- Turning head of a hand-posed table-top teaching arm. It joins a level shoulder pivot to a vertical waist spindle.
- Datum: the point where the two axes cross.
- Below: a 32 mm thrust washer bears on the underside, 19 mm under the datum.
- Rear: the upper arm's 35 mm round eye rubs on a face 19.7 mm from the datum.
- Front: a 31.75 mm washer seats on a face 19.7 mm from the datum. Behind it is the pivot's head, 14 mm across, 10 over two flats, 2 thick. The pivot's journal is 8 mm.
- Spindle: 8 mm, pressed in from below, top end 7 mm under the datum.
- An M4 × 35 pan-head screw with a 9 mm washer and a wave washer (1.3 mm together) comes down the waist axis, through the pivot, at least 8 mm into the spindle.
- Clamping force up to 120 N, friction torque up to 0.96 N m.
- Heated, dry rooms. 10 a year.

The two end faces fix the length at 39.4 mm. Oak suits it: the rear face is a brake lining as well as a structure, and 120 N over a 31.75 mm washer is only about 0.2 MPa. For 10 a year I rout the outline and the pocket along the pivot and drill the rest.

The block is 35 mm wide with a round top, to match the arm's eye. The pivot is pinned, so its bore is 8.2 mm. The spindle's socket is 7.9 mm for a press fit and 12 mm deep, which leaves 2.9 mm of oak below the pivot bore.

The pocket for the pivot's head is 10.05 mm across the flats, so it turns the pivot's cross hole toward the screw. At 2.3 mm it is deeper than the head, so the washer seats on the wood.

A spot face 0.5 mm deep gives the screw's washer a flat on the round crown. The screw then reaches 9.7 mm into the spindle.

The part in build123d (millimetres):

```python
"""Shoulder block. The origin is the datum; y points up the waist axis, and z along the pivot to the rear."""

from build123d import *

OFFSET = 12.7            # waist axis to the forearm's line, 1/2 in
EASE, CORNER, LEAD_IN = 1, 1.5, 0.5              # radii of outer edges and corners, chamfer of bores
HUB_T = 14
BLOCK_W, BLOCK_RISE = 35, 19                     # width, underside to shoulder axis
BLOCK_T = 2 * OFFSET + HUB_T                     # centred on the waist axis
FAST_BORE = 8.2
SOCKET_FLOOR = 7                                 # from the pivot's axis
SPINDLE_SOCKET = 7.9
POCKET_L, POCKET_H = 15, 2.3                     # for a pivot's head, under the fender washer
SPOT_D, SPOT_H = 9.525, 0.5                      # seat of a draw screw's washer
SCREW_HOLE = 4.5                                 # the draw screw's, in wood and pivot
HEAD_AF = 10
KEY_PLAY = 0.05
SLOT_R = 1.75                                    # corners of the pocket for the pivot's head
UP = (Align.CENTER, Align.CENTER, Align.MIN)
DOWN = (Align.CENTER, Align.CENTER, Align.MAX)


def half_section(points):
    """The section of a turned piece, from (radius, z) corners."""
    with BuildSketch(Plane.XZ) as section:
        with BuildLine():
            Polyline(*points, close=True)
        make_face()
    return section.sketch


def bore_section(d, z0, z1, lead=LEAD_IN):
    """The section of a through bore with a lead-in at both mouths."""
    r = d / 2
    return half_section([(0, z0), (r + lead, z0), (r, z0 + lead), (r, z1 - lead), (r + lead, z1), (0, z1)])


def end_edges(part, axis):
    """The edges of the two outermost faces along an axis."""
    groups = part.edges().group_by(axis)
    return groups[0] + groups[-1]


def block_outline():
    with BuildSketch() as outline:
        with BuildLine():
            r = BLOCK_W / 2
            Polyline((r, 0), (r, -BLOCK_RISE), (-r, -BLOCK_RISE), (-r, 0))
            ThreePointArc((-r, 0), (0, r), (r, 0))
        make_face()
        fillet(outline.vertices().group_by(Axis.Y)[0], CORNER)
    return outline.sketch


outline = block_outline()
thickness = BLOCK_T
crown = BLOCK_W / 2
socket_d = SPINDLE_SOCKET

with BuildPart() as head:
    extrude(outline, amount=thickness / 2, both=True)
    fillet(end_edges(head, Axis.Z), EASE)
    with BuildSketch(Plane.XY.offset(-thickness / 2)):
        RectangleRounded(POCKET_L, HEAD_AF + KEY_PLAY, SLOT_R)
    extrude(amount=POCKET_H, mode=Mode.SUBTRACT)
    chamfer(head.faces().sort_by(Axis.Z)[0].inner_wires()[0].edges(), LEAD_IN)
    revolve(bore_section(FAST_BORE, POCKET_H - thickness / 2, thickness / 2), Axis.Z, mode=Mode.SUBTRACT)
    mouth = -outline.bounding_box().min.Y
    with Locations(Plane.XZ):
        Cylinder(SCREW_HOLE / 2, 2 * crown, mode=Mode.SUBTRACT)
    with Locations(Plane.XZ.offset(SOCKET_FLOOR)):
        Cylinder(socket_d / 2, mouth, align=UP, mode=Mode.SUBTRACT)
    with Locations(Plane.XZ.offset(mouth - LEAD_IN)):
        Cone(socket_d / 2, socket_d / 2 + 2 * LEAD_IN, 2 * LEAD_IN, align=UP, mode=Mode.SUBTRACT)
    with Locations(Plane.XZ.offset(SPOT_H - crown)):
        Cylinder(SPOT_D / 2, 2 * SPOT_H, align=DOWN, mode=Mode.SUBTRACT)

result = head.part
```
